Between a robot's forearm reducer and its cast forearm tube the bolt circles differ, and this part joins them. The reducer's output is a 103.9 mm spigot standing 10 mm proud of its case, with eight M6 threads on an 88 mm circle; the tube has a 104 mm pilot bore 5 mm deep and eight M6 threads on a 144 mm circle, in a flange 160 mm across. The front of the reducer's case is 108 mm across; round it, 8 mm lower, lies a flange 142 mm across with M5 cap screws on a 130 mm circle. A cable liner with a collar 61.9 mm across and 3 mm thick must be trapped against the reducer, and a 42 mm way for cables kept open. The joint carries 160 N·m of bending at rest, about 1 kN·m in an emergency stop, and 95 N·m of torque. 24 a year.

Both neighbours must run true to one axis, so the adapter is a turned disc with a pilot on each side. A 104 mm recess, 4 mm deep, fits over the reducer's spigot and leaves 6 mm to its fixed case. A 103.9 mm spigot, 4 mm long, enters the tube.

The disc is 160 mm across, like the tube's flange, and 18 mm thick at the outer screws. These go in from the reducer's side before the adapter is mounted. Their heads, 6 mm high, clear those of the case's screws by 6 + 8 - 6 - 5 = 3 mm. The inner eight then go in from the front, down the tube. Both circles are drilled in one jig. A 62 × 3 mm step traps the liner's collar, and the bore beyond is 42 mm.

In an emergency stop the most loaded inner screw sees 4 × 1,000 / (8 × 0.088) = 5.7 kN, fair for an M6 of class 12.9. Aluminium 6061-T6 saves weight on the forearm. A 4 mm gauge hole in the rim marks the joint's zero.

The part in FreeCAD (millimetres):

```python
"""J4 adapter."""

import math
import FreeCAD as App
import Part
from FreeCAD import Vector

CLEARANCE = {3: 3.4, 4: 4.5, 5: 5.5, 6: 6.6, 8: 9, 10: 11, 12: 13.5, 16: 17.5, 20: 22}


def polar(radius, angle):
    return radius * math.cos(math.radians(angle)), radius * math.sin(math.radians(angle))


def ring(diameter, count, start=0):
    return [polar(diameter / 2, start + 360 * k / count) for k in range(count)]


def drilled(level, points, size, depth):
    return [Part.makeCylinder(size / 2, depth + 0.5, Vector(x, y, level - depth)) for x, y in points]


def zero_hole(level, point):
    """One of a pair across a joint: a gauge with two pins enters both when the axis is at zero"""
    size, depth = 4, 6
    r = (size - 0.2) / 2
    bottom = Vector(point[0], level - depth, point[1])
    hole = Part.makeCylinder(size / 2, depth + 0.5, bottom, Vector(0, 1, 0))
    tip = Part.makeCone(r, 0, r * math.tan(math.radians(31)), bottom, Vector(0, -1, 0))
    return hole.fuse(tip)


def contour(steps, edge, sign):
    """(radius, z) along the outside (sign 1) or the bore (sign -1) of a turned piece, its standing edges chamfered."""
    points, z = [], 0
    for k, (d, length) in enumerate(steps):
        r = d / 2
        free = [not 0 <= n < len(steps) or sign * (d - steps[n][0]) > 2 * edge for n in (k - 1, k + 1)]
        points += [(r - sign * edge, z), (r, z + edge)] if free[0] else [(r, z)]
        z += length
        points += [(r, z - edge), (r - sign * edge, z)] if free[1] else [(r, z)]
    return points


PILOT_PLAY = 0.1
J4_BORE = 42  # the torch cable and, along the wall, the four leads of the wrist motors
outer = ((160, 18), (104 - PILOT_PLAY, 4))
inner = ((104, 4), (62, 3), (J4_BORE, 15))
edge = 0.5
out_holes = ring(88, 8, 22.5)
TUBE_HOLES = ring(144, 8, 22.5)

inside = contour(inner, edge, -1)
profile = [Vector(r, 0, z) for r, z in contour(outer, edge, 1) + inside[::-1]]
face = Part.Face(Part.makePolygon(profile + [profile[0]]))
part = face.revolve(Vector(0, 0, 0), Vector(0, 0, 1), 360)

cuts = drilled(22, out_holes, CLEARANCE[6], 19)  # reducer screws
cuts += drilled(18, TUBE_HOLES, CLEARANCE[6], 19)  # tube screws
cuts.append(zero_hole(80, (0, 9)))

result = part.cut(cuts)
Part.show(result)
```
